Turned by hand, this screw closes a machine vise. It rotates but must not travel. Datum: the face that pushes on the thrust bearing; minus is towards the handle.

- Bearing: bore 25, outside 43, from 0 to -11. The shaft must pass through it from the nut's side.
- Bearing boss: 25 mm bore, from -11 to -53.5.
- Collar: M24 × 1.5, 15 long, outside the boss with 0.1 mm end play.
- Drive: 19 mm hexagon for a socket 17 deep, and for customers' wrenches.
- Nut: Tr26 × 5 left-hand, threaded for 50 mm from its rear face, which travels from +9 to +169. Bore beyond the thread is 28.

The operator applies up to 97 Nm. The thrust reaches 48 kN and presses the screw towards the handle. Oil, coolant and some chips. 3,000 a year.

Everything sits on one axis, in steps that shrink towards the handle so the bearing slides on: a 24.96 mm journal, the M24 × 1.5 collar thread, then the hexagon. I turn it from C45 bar, thread it and mill the hexagon, which is induction hardened against worn corners. The journal is ground.

A 40 mm shoulder, 8 mm thick, pushes on the bearing and stops 1 mm short of the nut when the vise is open. Past it a 20 mm neck gives the thread a run-out. That neck is the weakest section: 48 kN gives 153 N/mm² in compression and 97 Nm gives 62 in torsion, about 190 combined.

The thread ends at 220 mm, just past the nut's thread when closed. The hexagon is 26 mm long, more than the handle's socket needs, so a wrench gets a full grip. A 3 mm undercut lets the collar seat close to the journal.

CAD program (CadQuery, mm):

```python
"""Lead screw."""

from math import radians, sqrt, tan
import cadquery as cq

JOURNAL_D = 25
THREAD_D = 26
LEAD = 5
THREAD_DEPTH = 2.75
ROOT_W = 1.8
FLANK = 15
SHOULDER_D, SHOULDER_L, NECK_D, THREAD_START, SCREW_L, JOURNAL_PLAY = 40, 8, 20, 20, 220, 0.04
COLLAR_THREAD = 24
JOURNAL_L, JOURNAL_LEAD, UNDERCUT_D, UNDERCUT_W, STUD_L, HEX_AF, HEX_L = 53, 2, 21.6, 3, 20, 19, 26  # the hexagon takes a spanner of 19, DIN 475


def slope(angle):
    return tan(radians(angle))


def thread_grooves(root_r, start, turns):
    """The turns of a left-hand trapezoidal groove along X, which opens outward."""
    depth = THREAD_DEPTH + 0.3
    mouth = ROOT_W / 2 + depth * slope(FLANK)
    helix = cq.Wire.makeHelix(LEAD, LEAD, root_r, lefthand=True)
    groove = (
        cq.Workplane("XZ")
        .polyline([(root_r, -ROOT_W / 2), (root_r + depth, -mouth), (root_r + depth, mouth), (root_r, ROOT_W / 2)])
        .close()
        .sweep(cq.Workplane(obj=helix), isFrenet=True)
        .val()
    )
    return [groove.moved(cq.Plane.named("YZ", (start + LEAD * k, 0, 0)).location) for k in range(turns)]


def screw_outline():
    """Radius and place of the lead screw's corners: the drive end, then the threaded end."""
    journal, stud, corner, major, neck = (JOURNAL_D - JOURNAL_PLAY) / 2, COLLAR_THREAD / 2, HEX_AF / sqrt(3), THREAD_D / 2, NECK_D / 2
    stud_end = -JOURNAL_L - STUD_L
    drive = [(corner - 1.5, stud_end - HEX_L), (corner, stud_end - HEX_L + 1.5), (corner, stud_end), (stud, stud_end + stud - corner),
             (stud, -JOURNAL_L), (journal, JOURNAL_LEAD - JOURNAL_L), (journal, 0), (SHOULDER_D / 2, 0)]
    threaded = [(SHOULDER_D / 2, SHOULDER_L), (neck, SHOULDER_L), (neck, THREAD_START), (major, THREAD_START), (major, SCREW_L - major + neck), (neck, SCREW_L)]
    return drive, threaded


def make_lead_screw():
    drive, threaded = screw_outline()
    end = drive[0][1]
    outline = [(0, end), *drive, *threaded, (0, SCREW_L)]
    undercut = (
        cq.Workplane("YZ", origin=(-JOURNAL_L, 0, 0))
        .circle(JOURNAL_D / 2)
        .circle(UNDERCUT_D / 2)
        .extrude(-UNDERCUT_W)
    )
    hexagon = (
        cq.Workplane("YZ", origin=(end, 0, 0))
        .circle(JOURNAL_D / 2)
        .polygon(6, 2 * HEX_AF / sqrt(3))
        .extrude(HEX_L)
    )
    screw = (
        cq.Workplane("XZ")
        .polyline([(x, r) for r, x in outline])
        .close()
        .revolve(360, (0, 0, 0), (1, 0, 0))
        .cut(undercut)
        .cut(hexagon)
    )
    for groove in thread_grooves(THREAD_D / 2 - THREAD_DEPTH, THREAD_START - LEAD, (SCREW_L - THREAD_START) // LEAD + 2):
        screw = screw.cut(groove, clean=False)
    return screw


result = make_lead_screw()
```
